At one corner of a processor cold plate, this holder keeps a nut captive and carries a swinging wire latch.

Datum: stud axis on the base's top; x to the plate's side, y to its end.
- Base, 5.5 mm thick: slots 5.2 and 6 mm long, 2.6 mm wide, at y 5.6 and -5.6, centred at x -0.4 and 1.5, with outward ledges 3 mm down; holes Ø2.3 at (-8.6, -0.9) and (7.5, -0.9). Its corner at (11, 7.5) is cut off by 5 mm each way. Nothing may stand out below.
- Nut: flange Ø10.4 × 1.5, body Ø9.1 above it; turns freely and rises 6 mm.
- Wire Ø1.5: axle along y at x -6.4, z 0.8. Its long leg, at y -6.8, swings from 60° to 90° above the base. Its sprung hook end, 6.8 mm from the axle, presses toward -y at y 1.2. It must stay at either end of travel.
- 15 N on the wire, 27.6 mm from the axle; the axle lifts with 14 N.
- The cover ends at y -8.5.
- -40 to 70 °C, damp.
- 20,000 a year.

So many small features in one piece, at 20,000 a year, call for moulding. Glass-filled PBT stays stiff and keeps its size in damp air. Most walls are drafted for a straight pull; a side slide forms the wire's room in the tower and the snap catch below the tower.

A ring surrounds the nut. Its lip, 7.5 mm up with a 9.3 mm bore, stops the flange after 6 mm.

Two legs catch under the base's ledges. They hang from the lip's height, free over 10.65 mm, so the 0.75 mm bend on entry strains them by only 1.2%. Two pegs take side load off them.

The axle lies in a groove that the base closes. Beside the ring, a tower stands between the wire's long leg and hook. The leg swings between two walls, which are the stops, and a 0.5 mm hump between them holds it at either end. At the open stop 15 N becomes about 46 N on the wall, so the tower is solid there.

The part in CadQuery (millimetres):

```python
"""Right retainer."""

from math import cos, radians, sin, tan
import cadquery as cq

BASE_T = 5.5
LEGS = [(1, -1.7, 2.6), (-1, -0.2, 3.4)]  # each snap leg's side of the stud, inboard edge and width
SLOT_Y, SLOT_W = 5.6, 2.6  # their slots, from the stud, with room for the bent leg
PEGS = [(-8.6, -0.9), (7.5, -0.9)]
RELIEF_DEPTH = 2.5
FLANGE_T = 1.5
NUT_FLOAT = 6
DRAFT, FINE_DRAFT, SHUT_OFF = 1, 0.6, 3
FOOT_X0, FOOT_X1, FOOT_Y, FOOT_H, FOOT_R, FOOT_CUT = 1.2, 9, 7.3, 3, 3.5, 3
FOOT_GAP_X, FOOT_STEP_Y = 5, 5.8  # toward the plate's end the foot runs out in a stepped finger
RING_H, RING_R0, RING_R1 = 10.5, 7.2, 6.2
ROOM_R, LIP_R, CLIP_H = 5.8, 4.65, 6.5
SLIT_FROM, CLIP_FROM, CLIP_TO, GAP_TO, SILL_H = -17, 0, 42, 72, 1.2
TOWER_X, TOWER_Y, TOWER_CUT = -11.8, -8, 3.2
TOWER_EAVES, TOWER_RIDGE_X, BUTTRESS_X, BUTTRESS_RUN = 6.6, -6.2, 2.6, 3
TRACK_X, TRACK_Y = -10, 4.7
WELL_X, WELL_Y0, WELL_Y1, WELL_Z, WELL_CUT = -9.8, -3.5, -0.6, 2.8, 1.1
CORING_X, CORING_Y0, CORING_Y1, CORING_H = -8.4, 0.6, 2.8, 4.8
FRAME_X0, FRAME_X1, FRAME_Y, FRAME_H, FRAME_TOP, FRAME_TOP_Y = -4, 3, 8.7, 2, 9, 6.2
WINDOW_GAP, WINDOW_Y, WINDOW_R = 1.2, 7.8, 0.4
LEG_T, LEG_TIP_T, CATCH, CATCH_L, CATCH_LAND = 1.2, 0.9, 0.85, 2.2, 0.5
SIDE_PLAY, END_PLAY = 0.1, 0.15
PEG_D, PEG_TIP_D, PEG_L = 2.2, 2, 2.5
LEG_Y, CATCH_Z = SLOT_Y + SLOT_W / 2 - SIDE_PLAY, RELIEF_DEPTH - BASE_T - END_PLAY
LEG_TIP = CATCH_Z - CATCH_L
LIP_Z = FLANGE_T + NUT_FLOAT
WIRE_D = 1.5
BEND_R = 2.5
WIRE_PLAY, AXLE_PLAY = 0.3, 0.1
AXLE_X, AXLE_Z, AXLE_Y0, AXLE_Y1 = -6.4, 0.8, -6.8, 7.6
LOOP_ARM = 27.6
LOOP_ANGLE = 60
HOOK_ARM = 6.8
HOOK_Y0 = 1.2
SWING = 30
HUMP_H, HUMP_FLANK, HUMP_FROM = 0.5, 30, 5.5
FAN_Y = AXLE_Y0 + WIRE_D / 2 + AXLE_PLAY


def span(x0, x1, y0, y1):
    """Corners of a rectangle between limits."""
    return [(x0, y0), (x1, y0), (x1, y1), (x0, y1)]


def from_axle(arm, angle, aside=0):
    """x and z of a point at this arm and angle about the wire's axle, and so far aside toward the open position."""
    a = radians(angle)
    return AXLE_X + arm * cos(a) - aside * sin(a), AXLE_Z + arm * sin(a) + aside * cos(a)


def drafted(corners, z0, z1, angle=DRAFT):
    """A prism on these corners from z0 to z1 that narrows upward; with a negative angle it widens."""
    inset = (z1 - z0) * tan(radians(angle))
    bottom = [cq.Vector(x, y) for x, y in corners]  # counterclockwise
    sides = [(b - a).normalized() for a, b in zip(bottom[-1:] + bottom[:-1], bottom)]
    top = [p + (v - u) * (inset / u.cross(v).z) for p, u, v in zip(bottom, sides, sides[1:] + sides[:1])]
    return (
        cq.Workplane("XY", origin=(0, 0, z0))
        .polyline(bottom).close()
        .workplane(offset=z1 - z0)
        .polyline(top).close()
        .loft(ruled=True)
    )


def beside_leg(side, x, width, gap, near, far):
    """Corners of a rectangle that is wider than a snap leg by a gap each way."""
    return span(x - gap, x + width + gap, *sorted((side * near, side * far)))


def retainer_hollow():
    """All that is open toward the base: the nut's room, the snap legs' windows and the wire's groove."""
    lean, roof = tan(radians(SHUT_OFF)), WIRE_D + AXLE_PLAY
    half = roof / 2 + AXLE_Z * lean
    hollow = cq.Workplane(obj=cq.Solid.makeCone(ROOM_R, ROOM_R - LIP_Z * lean, LIP_Z))
    for leg, far in zip(LEGS, (WINDOW_Y, FRAME_Y)):
        window = drafted(beside_leg(*leg, WINDOW_GAP, 0, far), 0, LIP_Z, SHUT_OFF)
        hollow = hollow.union(window.faces(">Z").edges("|Y").fillet(WINDOW_R))
    return (
        hollow
        .union(drafted(span(AXLE_X - half, AXLE_X + half, -FRAME_Y, AXLE_Y1), 0, roof, SHUT_OFF))  # axle
        .union(drafted(span(AXLE_X, 0, -CORING_Y1, CORING_Y1), 0, roof))  # where it passes the nut
        .union(drafted(span(CORING_X, 0, CORING_Y0, CORING_Y1), 0, CORING_H))  # under the hook's track
    )


def snap_leg(side, x, width):
    """Hangs from the ring and catches under the base."""
    back, root_y = LEG_Y - LEG_T, LEG_Y - (LIP_Z - CATCH_Z) * tan(radians(FINE_DRAFT))
    profile = [(0, LEG_TIP), (back + LEG_TIP_T, LEG_TIP), (LEG_Y + CATCH, CATCH_Z - CATCH_LAND), (LEG_Y + CATCH, CATCH_Z),
               (LEG_Y, CATCH_Z), (root_y, LIP_Z), (RING_R1 + SIDE_PLAY, RING_H), (0, RING_H)]
    return (
        cq.Workplane("YZ")
        .polyline([(side * y, z) for y, z in profile]).close()
        .extrude(RING_R0, both=True)
        .intersect(drafted(beside_leg(side, x, width, 0, back, FRAME_Y), LEG_TIP, RING_H, -FINE_DRAFT))
    )


def leg_fan():
    """The room in which the wire's long leg swings: its walls are the stops, and the detent's hump stands on its floor."""
    r, reach, opened, flank = WIRE_D / 2, LOOP_ARM / 2, LOOP_ANGLE + SWING, radians(HUMP_FLANK)
    foot = r * tan(flank / 2) - AXLE_PLAY / tan(flank)
    leg, bend = [
        cq.Workplane("XZ", origin=(0, y, 0))
        .polyline([from_axle(0, LOOP_ANGLE, -r), from_axle(arm, LOOP_ANGLE, -r), from_axle(arm, opened, r), from_axle(0, opened, r)])
        .close()
        .extrude(FRAME_Y)
        for y, arm in ((FAN_Y, reach), (AXLE_Y0 + BEND_R + AXLE_PLAY, BEND_R))  # the leg, and its bend
    ]
    hump = (
        cq.Workplane("XZ", origin=(0, FAN_Y, 0))
        .polyline([from_axle(HUMP_FROM, LOOP_ANGLE, foot), from_axle(reach, LOOP_ANGLE, foot),
                   from_axle(reach, opened, -foot), from_axle(HUMP_FROM, opened, -foot)])
        .close()
        .extrude(HUMP_H, taper=90 - HUMP_FLANK)
    )
    return leg.union(bend).cut(hump)


left = False

cheek_y = HOOK_Y0 + HOOK_ARM * tan(radians(DRAFT))  # the hook's tip bears on this side through the whole swing
tower = [(TOWER_X + TOWER_CUT, TOWER_Y), (BUTTRESS_X, TOWER_Y), (BUTTRESS_X + BUTTRESS_RUN, TOWER_Y + BUTTRESS_RUN),
         (0, cheek_y), (TOWER_X, cheek_y), (TOWER_X, 0)]
well = [(WELL_X + WELL_CUT, WELL_Y0), (0, WELL_Y0), (0, WELL_Y1), (WELL_X, WELL_Y1)]
roof_cut = (
    cq.Workplane("XZ")
    .polyline([(TOWER_X, TOWER_EAVES), (TOWER_RIDGE_X, RING_H), (TOWER_X, RING_H)]).close()
    .extrude(FRAME_Y, both=True)
)
retainer = drafted(tower, 0, RING_H).cut(drafted(well, WELL_Z, RING_H, -DRAFT)).cut(roof_cut)

# round track under the hook
track = drafted(span(TRACK_X, 0, 0, TRACK_Y), 0, RING_H).intersect(
    cq.Workplane("XZ", origin=(AXLE_X, 0, AXLE_Z))
    .circle(HOOK_ARM - WIRE_D / 2 - WIRE_PLAY)
    .extrude(FRAME_Y, both=True)
)
retainer = retainer.union(track)

foot = (
    cq.Workplane("XY")
    .moveTo(FOOT_X0, -FOOT_Y)
    .lineTo(FOOT_X1 - FOOT_R, -FOOT_Y)
    .tangentArcPoint((FOOT_R, FOOT_R))
)
if left:
    foot = foot.lineTo(FOOT_X1, FOOT_Y)
else:  # follows the base's cut corner
    foot = foot.lineTo(FOOT_X1, FOOT_Y - FOOT_CUT).lineTo(FOOT_X1 - FOOT_CUT, FOOT_Y)
foot = (
    foot.lineTo(FOOT_GAP_X, FOOT_Y)
    .lineTo(FOOT_GAP_X, 0)
    .lineTo(FOOT_X0, 0)
    .close()
    .extrude(FOOT_H, taper=DRAFT)
)
retainer = (
    retainer.union(foot)
    .cut(drafted(span(FRAME_X1, FOOT_X1, FOOT_STEP_Y, FRAME_Y), SILL_H, RING_H, -DRAFT))  # its stepped end
    .union(cq.Workplane(obj=cq.Solid.makeCone(RING_R0, RING_R1, RING_H)))  # ring round the nut
)
for start, end, z in ((SLIT_FROM, CLIP_FROM, FOOT_H), (CLIP_TO, GAP_TO, SILL_H), (SLIT_FROM / 2, (CLIP_TO + GAP_TO) / 2, CLIP_H)):
    sector = [(0, 0), *[(FOOT_X1 * cos(radians(a)), FOOT_X1 * sin(radians(a))) for a in (start, end)]]
    retainer = retainer.cut(drafted(sector, z, RING_H, -DRAFT))  # two gaps in the ring leave a low clip

# guard round the outer snap leg
guard = drafted(span(FRAME_X0, FRAME_X1, 0, FRAME_Y), 0, FRAME_TOP).cut(
    cq.Workplane("YZ")
    .polyline([(FOOT_Y, FRAME_H), (FRAME_Y, FRAME_H), (FRAME_Y, FRAME_TOP), (FRAME_TOP_Y, FRAME_TOP)]).close()
    .extrude(RING_R0, both=True)
)
retainer = retainer.union(guard).cut(retainer_hollow())

# the lip's bore guides the nut
bore = cq.Workplane("XY", origin=(0, 0, LIP_Z)).circle(LIP_R).extrude(RING_H - LIP_Z, taper=-DRAFT)
retainer = retainer.cut(bore)
for leg in LEGS:
    retainer = retainer.union(snap_leg(*leg))
retainer = retainer.cut(leg_fan())
for x, y in PEGS:  # pegs take the wire's side load off the legs
    peg = cq.Solid.makeCone(PEG_TIP_D / 2, PEG_D / 2, PEG_L, cq.Vector(x, y, -PEG_L))
    retainer = retainer.union(cq.Workplane(obj=peg))

result = retainer.mirror("XZ") if left else retainer
```
